This shelf carries a drone's electronics and ties its two hull frames to the back shell above, which bears the wings. Datum: centre of the rear frame's front face, x forward.

- Frames stand 149 mm apart and are 3 mm thick. Each has slots 20.2 × 3.2 mm at y = ±34. The hull leaves about 120 mm of width.
- Shell pillars, 8 mm with M3 threads, stand on top at x = 21 and 132, y = ±36. At 4 g they pull up with 110 N in all.
- Autopilot on four M3 dampers, 30.5 mm square, centred at x = 85.
- Two 4.5 mm air hoses rise one behind the other, 7 mm apart, about x = 129, y = 0.
- Motor-mount screws at y = ±18 stand 7 mm out of the rear frame at this level.
- Two 4 mm carbon stays are bonded at the rear corners. They start at x = 11, y = ±58.5 and run aft, 7.3° inward. Two more are bonded to the tray's underside: they start at x = 11, y = ±48.5 and run aft, 7° inward.
- Leads pass between the levels. Damp air, -10 to +40 °C. 20 a year.

Everything here is flat, and weight matters. In 3 mm aircraft plywood the tray weighs about 29 g; 1.5 mm aluminium would weigh nearly twice that. Laser cutting makes the outline and every hole in one pass, and varnish keeps out the damp.

The panel is 149 × 114 mm. Two tabs at each end, 20 mm wide, enter the frames' slots, so the frames are square before the epoxy sets. At 4 g each pillar screw carries about 28 N, and a washer spreads that on the wood.

The rear edge is cut back 8.5 mm over a width of 46 mm, which clears the 7 mm screw ends. Slanted notches in the rear corners bed the two outer stays; the two inner ones lie under solid wood. A 14 × 7 mm slot passes both hoses, and rounded windows let leads through and save weight. The 20 mm window under the autopilot stays inside its damper holes.

The part in CadQuery (millimetres):

```python
"""Avionics tray. Its underside is z = 0; the brief's datum, the rear frame's front face, lies at x = -37 here."""

import math
import cadquery as cq

BOND = 0.1
PLAY = 0.3
PLY = 3
FRONT_FRAME_X = 112
REAR_FRAME_X = -40
TRAY_HALF, TRAY_TABS, TRAY_TAB = 57, (-34, 34), 20
PILLARS = [(x, y) for x in (95, -16) for y in (-36, 36)]
TRAY_WINDOWS = [(8, 0, (20, 44)), (6, 40, (24, 20)), (6, -40, (24, 20)), (96, 19, (22, 18)), (96, -19, (22, 18)), (REAR_FRAME_X + PLY, 0, (17, 46))]  # the last clears the motor plate's nuts
AUTOPILOT_X = 48
AUTOPILOT_HOLES = 30.5
AIRSPEED_AT = (92, 0)
STAY_D = 4
STAY_SOCKET = 12
EDGE_STAY = ((-26, 58.5), (-400, 10.7))  # the left one in the corner notch, seen from above: its foot and a point it aims at

length, middle = FRONT_FRAME_X - REAR_FRAME_X - PLY, (FRONT_FRAME_X + REAR_FRAME_X + PLY) / 2
tray = (
    cq.Workplane("XY")
    .pushPoints([(middle, 0)])
    .rect(length, 2 * TRAY_HALF)
    .extrude(PLY)
    .pushPoints([(middle, y) for y in TRAY_TABS])
    .rect(length + 2 * PLY, TRAY_TAB)
    .extrude(PLY)
    .pushPoints(PILLARS)
    .circle(3.6 / 2)
    .cutBlind(PLY)
    .pushPoints([AIRSPEED_AT])  # for the pitot and static hoses
    .slot2D(14, 7)
    .cutBlind(PLY)
    .center(AUTOPILOT_X, 0)
    .rarray(AUTOPILOT_HOLES, AUTOPILOT_HOLES, 2, 2)
    .circle(3.4 / 2)
    .cutBlind(PLY)
)

for x, y, size in [(AUTOPILOT_X, 0, (20, 20))] + TRAY_WINDOWS:
    window = cq.Workplane("XY", origin=(x, y, 0)).rect(*size).extrude(PLY).edges("|Z").fillet(5)
    tray = tray.cut(window)

# the edge stays are bonded along the rear corners
foot, aim = EDGE_STAY
notch = (
    cq.Workplane("XY")
    .box(2 * STAY_SOCKET, STAY_D + BOND, PLY, centered=(False, True, False))
    .translate((-PLAY, 0, 0))
    .rotate((0, 0, 0), (0, 0, 1), math.degrees(math.atan2(aim[1] - foot[1], aim[0] - foot[0])))
    .translate((foot[0], foot[1], 0))
)
tray = tray.cut(notch).cut(notch.mirror("XZ"))

result = tray
```
